This housing carries two opposed air pistons and two swinging jaws of a small robot gripper. Datum: middle of the top face; x across, depth downward.

- Mounting: M12 × 1.25 nut through a plate with a 12.5 mm hole, or two M4 cap screws 16 mm apart.
- Air: M5 fitting, 7 mm thread, top centre; 8 bar, fed between the pistons.
- Pistons: 9.95 mm, with 10 mm lip seals, along x at depth 20.5. Lips travel to x = ±6.5.
- Jaws: arms 5.575 mm thick on 3 m6 × 12 dowels at x = ±8.75, depth 35; 180 N per dowel, when they shut empty at 8 bar. They rest open at x = ±9.6, depth 25.5 to 27. They stop closed on a line from x = ±6.0, depth 40.8 to x = ±6.3, depth 43.9.
- A slender 4.35 mm spring joins the jaws at depth 40.5 and arches upward.
- A 4 mm round switch, adjustable along x, senses piston magnets.
- 1,000 a year.

The 12 mm dowels set the thickness. A 10 mm bore then leaves walls of 1 mm, and at 8 bar the hoop stress is only 0.8 × 5 / 1 = 4 MPa. So 6061-T6 is strong enough, milled from flat bar with the stem turned in one piece.

The seals need a hard, smooth bore. I bore it last to 10.025 mm, and hard anodising closes it to 10. The dowel holes stay bare at 2.98 mm for a press fit.

The jaw slot is 5.7 mm wide, which leaves cheeks of 3.15 mm. A disc cutter of 12.5 mm radius sweeps its floor. Where the slot opens the bore, a relief and 30 degree lead-ins protect the seal.

The spring's guide hole is 5.5 mm, set 0.5 mm above the spring's line to allow for the arch. The 2.5 mm air way into the bore is set back 0.7 mm; on centre it would leave only 0.1 mm to the switch slot.

The model, in build123d:

```python
"""Body."""

from math import cos, radians, sin, tan
from build123d import *

BODY_W, BODY_T, BODY_L = 26, 12, 44.5
NOSE_R = 6
BODY_CHAMFER = 0.5
LEAD = 0.3  # lead-in at the mouth of a hole, and on the edges of the fork
COAT = 0.025  # hard anodising, half of which grows outward: it closes a hole or slot by this much
STEM_D = 12
STEM_L = 18
STEM_CHAMFER = 0.9
HEAD_PITCH, HEAD_DROP, HEAD_D = 16, 4.7, 4.3
HEAD_CBORE_D, HEAD_CBORE_DEPTH, HEAD_CHAMFER = 7.3, 4.4, 0.1  # for ISO 4762 M4 cap screws, whose heads float as far as their shanks
CENTRE_D, CENTRE_DROP = 7, 30.5
SENSOR_D, SENSOR_THROAT = 4.3, 3  # standard C-slot for a 4 mm round cylinder switch (SMC D-M9, Festo SMT-10), which its screw jacks against the lips
SENSOR_MOUTH, SENSOR_END_D = 4, 5  # its width on the front and on the sides, reached by chamfers
SENSOR_DROP, SENSOR_Y = 12.5, -3.5
RULE_HALF, TICK_PITCH, TICK_DEPTH = 12, 1, 0.15
TICK_SHORT, TICK_LONG, TICK_LONG_EVERY = 2, 3, 5
BORE_D, BORE_DROP = 10, 20.5  # H7 once it is hard anodised
BORE_LEAD_ANGLE = 30  # leads the seal's lip in
SCOOP_D, SCOOP_SINK, SCOOP_X = 9, 0.9, 9.5  # relief under the bore where the jaw slot opens it: the lip passes clear of the slot's edges
PIN_X = 8.75
PIN_DROP = 35
PIN_HOLE_D = 2.98  # reamed H7 and left bare, 0.012 to 0.028 tight on an ISO 8734 3 m6 dowel
SLOT_W = 5.7
SLOT_FLOOR_X, SLOT_LAND = 9.6, (25.5, 27)  # the land on which the open jaw's tail lies
SLOT_R = 12.5  # the slot's floor is swept by a disc cutter
STOP_FROM, STOP_TO = 5.5, 8.7  # the land that stops the closed jaw, along its heel from the pin
PORT_D = 5
PORT_DEPTH = 8
GALLERY_D, GALLERY_DROP = 4.2, 8.5  # air way down the stem
FEED_D, FEED_Y = 2.5, 0.7  # air way into the bore, set back behind the sensor slot
GUIDE_D, GUIDE_RISE = 5.5, 0.5  # cross hole that guides the spring, set high because the closing jaws arch it upward
SWING = 17  # degrees that each jaw turns from open to closed
BOSS_R = 3.2
HEEL_LEAN = 22
SEAT_DROP = 5.5
BORE_CUT_D = BORE_D + COAT
GUIDE_DROP = PIN_DROP + SEAT_DROP - GUIDE_RISE
HEAD_HOLES = [(side * HEAD_PITCH / 2, -HEAD_DROP) for side in (-1, 1)]
PIN_HOLES = [(side * PIN_X, -PIN_DROP) for side in (-1, 1)]
TICKS = [(k * TICK_PITCH, TICK_SHORT if k % TICK_LONG_EVERY else TICK_LONG) for k in range(-RULE_HALF, RULE_HALF + 1)]
RULE_Z = -SENSOR_DROP - SENSOR_MOUTH / 2
UP = (Align.CENTER, Align.CENTER, Align.MIN)
DOWN = (Align.CENTER, Align.CENTER, Align.MAX)


def slope(degrees):
    return tan(radians(degrees))


def stop_point(along):
    """The point of the body that the closed right jaw's heel touches, so far along the heel from the pin."""
    lean = radians(HEEL_LEAN - SWING)
    return (PIN_X - BOSS_R * cos(lean) + along * sin(lean), -PIN_DROP - BOSS_R * sin(lean) - along * cos(lean))


def body_outline():
    with BuildSketch() as outline:
        Rectangle(BODY_W, BODY_L, align=(Align.CENTER, Align.MAX))
        fillet(outline.vertices().group_by(Axis.Y)[0], NOSE_R)
    return outline.sketch


def slot_outline():
    """What the jaw slot takes out between the cheeks: both sides, and across the nose."""
    land_top, land_end = [(SLOT_FLOOR_X, -drop) for drop in SLOT_LAND]
    run_out = (SLOT_FLOOR_X + SLOT_R, land_top[1] + SLOT_R)
    stop_top, stop_end = stop_point(STOP_FROM), stop_point(STOP_TO)
    with BuildSketch() as outline:
        with BuildLine():
            RadiusArc(land_top, run_out, SLOT_R)
            Line(land_top, land_end)
            RadiusArc(stop_top, land_end, SLOT_R)
            Polyline(stop_top, stop_end, (0, stop_end[1]), (0, -BODY_L - 1), (run_out[0], -BODY_L - 1), run_out)
        make_face()
        mirror(about=Plane.YZ)
    return outline.sketch


def fork_rim():
    """The body's outline from one mouth of the bore round the nose to the other."""
    with BuildLine() as rim:
        FilletPolyline((BODY_W / 2, -BORE_DROP), (BODY_W / 2, -BODY_L), (-BODY_W / 2, -BODY_L), (-BODY_W / 2, -BORE_DROP), radius=NOSE_R)
    return rim.wire()


front = Plane.XZ.offset(BODY_T / 2)
back = Plane((0, BODY_T / 2, 0), x_dir=(-1, 0, 0), z_dir=(0, 1, 0))
sides = [Plane((side * BODY_W / 2, 0, 0), x_dir=(0, 0, 1), z_dir=(side, 0, 0)) for side in (-1, 1)]
with BuildPart() as body:
    extrude(Plane.XZ * body_outline(), amount=BODY_T / 2, both=True)
    rims = body.faces().filter_by(Axis.Y).edges()
    chamfer(rims.filter_by_position(Axis.Z, -BODY_L - 1, -1), BODY_CHAMFER)

    # stem, port and air ways
    Cylinder(STEM_D / 2, STEM_L, align=UP)
    chamfer(body.edges().group_by(Axis.Z)[-1], STEM_CHAMFER)
    with Locations((0, 0, STEM_L)):
        CounterSinkHole(PORT_D / 2, PORT_D / 2 + LEAD, PORT_DEPTH, 90)
        Hole(GALLERY_D / 2, STEM_L + GALLERY_DROP)
    with Locations((0, FEED_Y, 0)):
        Cylinder(FEED_D / 2, BORE_DROP, align=DOWN, mode=Mode.SUBTRACT)

    # cylinder bore, with a lead-in at each mouth and a second one where each scoop ends
    with Locations(*sides):
        with Locations((-BORE_DROP, 0)):
            CounterSinkHole(BORE_CUT_D / 2, BORE_D / 2 + LEAD, BODY_W, 2 * BORE_LEAD_ANGLE)
        with Locations((-BORE_DROP - SCOOP_SINK, 0)):
            Hole(SCOOP_D / 2, BODY_W / 2 - SCOOP_X)
        with Locations((-BORE_DROP - SCOOP_SINK, 0, SCOOP_X - BODY_W / 2)):
            Cone(SCOOP_D / 2 - SCOOP_SINK, SCOOP_D / 2, SCOOP_SINK / slope(BORE_LEAD_ANGLE), align=DOWN, mode=Mode.SUBTRACT)

    # sensor slot
    with Locations(*[Pos(Y=SENSOR_Y, Z=-SENSOR_DROP) * side.location for side in sides]):
        CounterSinkHole(SENSOR_D / 2, SENSOR_END_D / 2, BODY_W, 90)
    with BuildSketch(Plane.YZ.shift_origin((0, -BODY_T / 2, -SENSOR_DROP))):
        Rectangle(BODY_T / 2 + SENSOR_Y, SENSOR_THROAT, align=(Align.MIN, Align.CENTER))
        Polygon((0, -SENSOR_MOUTH / 2), (SENSOR_MOUTH / 2, 0), (0, SENSOR_MOUTH / 2), align=None)
    extrude(amount=BODY_W, both=True, mode=Mode.SUBTRACT)

    # jaw slot, and the lead-in on the inner edges of its cheeks
    extrude(Plane.XZ * slot_outline(), amount=SLOT_W / 2, both=True, mode=Mode.SUBTRACT)
    with BuildSketch(Plane((BODY_W / 2, 0, -BORE_DROP), x_dir=(0, -1, 0), z_dir=(0, 0, -1))):
        Trapezoid(SLOT_W + 5 * LEAD, 3 * LEAD, 45)
    sweep(path=Plane.XZ * fork_rim(), mode=Mode.SUBTRACT)

    # the spring's guide hole, through the web between the jaws
    with Locations(sides[0]):
        with Locations((-GUIDE_DROP, 0)):
            Hole(GUIDE_D / 2, BODY_W)

    # mounting holes and pin holes
    with Locations(front):
        with Locations(*HEAD_HOLES):
            CounterSinkHole(HEAD_CBORE_D / 2, HEAD_CBORE_D / 2 + HEAD_CHAMFER, HEAD_CBORE_DEPTH, 90)
    with Locations(back):
        with Locations(*HEAD_HOLES):
            CounterSinkHole(HEAD_D / 2, HEAD_D / 2 + LEAD, BODY_T, 90)
    with Locations(front, back):
        with Locations((0, -CENTRE_DROP)):
            CounterSinkHole(CENTRE_D / 2, CENTRE_D / 2 + LEAD, BODY_T, 90)
        with Locations(*PIN_HOLES):
            CounterSinkHole(PIN_HOLE_D / 2, PIN_HOLE_D / 2 + LEAD, BODY_T, 90)

    # the rule by which the switch is set: V-cut ticks
    for x, length in TICKS:
        with BuildSketch(Plane.XY.offset(RULE_Z + TICK_DEPTH)):
            Polygon((x - TICK_DEPTH, -BODY_T / 2), (x + TICK_DEPTH, -BODY_T / 2), (x, TICK_DEPTH - BODY_T / 2), align=None)
        extrude(amount=-length - TICK_DEPTH, mode=Mode.SUBTRACT)

result = body.part
```
